A pair of painting tongs hangs out sideways from a moving carriage. Design the arm between them.
- The carriage has a clamping block, 30 long, with a 16.1 bore and one M6 set screw from above. The arm must slide and turn in it for setting.
- The tongs sit on a 4 mm ear that tilts about a horizontal M6 screw, square to the arm. The screw lies 71 beyond the block. Toward the block the ear's rounded end reaches 16.7 from the screw; toward the tongs the ear is flat for 17, then bends across in front of the arm's end. The ear must not rock, and the screw is tightened from one side only.
- Tongs and branch weigh 0.65 kg and put 1.5 N m on the arm where it leaves the block.
- The tongs may sag no more than 0.1 mm from the arm's bending.
- Paint and solvent drip on it.

A round arm can slide and turn in the bore, so this is a bar of 16 mm, 114 long. Stainless 304 needs no coating that solvent or the set screw could damage; it is turned to length and passivated.

At the block the stress is 1,500 / 402 mm³ = 3.7 MPa. The free 84 tilts by 1,500 × 84 / (193,000 × 3,217) = 0.0002 rad, about 0.04 mm at 200 beyond, so 16 is stiff enough.

The ear needs a flat to sit on. I mill one 2 deep over the last 30, which gives a seat 10.6 wide. An M6 thread goes right through it, 101 from the inner end: 30 in the block plus 71. The ear's screw then needs no nut.

The part in build123d (millimetres):

```python
"""Tool rod."""

from build123d import *

RIGHT = (1, 0, 0)
BACK = (0, 1, 0)
FRONT = (0, -1, 0)
UP = (0, 0, 1)
TOOL_ROD_D, TOOL_ROD_L, TOOL_ROD_FLAT, SWIVEL_X = 16, 114, (30, 2), 101


def at(origin, z=UP, x=None):
    """A place whose z axis points along z."""
    return Plane(origin, x_dir=x or (BACK if abs(Vector(z).X) > 0.9 else RIGHT), z_dir=z).location


def block(x, y, z, mode=Mode.ADD):
    """A box; each size is (from, to), or a length about zero."""
    spans = [sorted(s) if isinstance(s, tuple) else (-s / 2, s / 2) for s in (x, y, z)]
    with Locations(tuple((a + b) / 2 for a, b in spans)):
        Box(*(b - a for a, b in spans), mode=mode)


def boss(diameter, height, spots, out=UP):
    """Round bosses that stand on the spots."""
    with Locations(*[at(spot, out) for spot in spots]):
        Cylinder(diameter / 2, height, align=(Align.CENTER, Align.CENTER, Align.MIN))


def drill(diameter, depth, spots, out=UP):
    """Holes into the face that looks along out."""
    with Locations(*[at(spot, out) for spot in spots]):
        Cylinder(diameter / 2, depth, align=(Align.CENTER, Align.CENTER, Align.MAX), mode=Mode.SUBTRACT)


radius, (flat_length, flat_depth) = TOOL_ROD_D / 2, TOOL_ROD_FLAT
with BuildPart() as rod:
    boss(TOOL_ROD_D, TOOL_ROD_L, [(0, 0, 0)], RIGHT)
    block((TOOL_ROD_L - flat_length, TOOL_ROD_L), (-radius, flat_depth - radius), TOOL_ROD_D, Mode.SUBTRACT)
    drill(6, TOOL_ROD_D, [(SWIVEL_X, -radius, 0)], FRONT)

result = rod.part
```
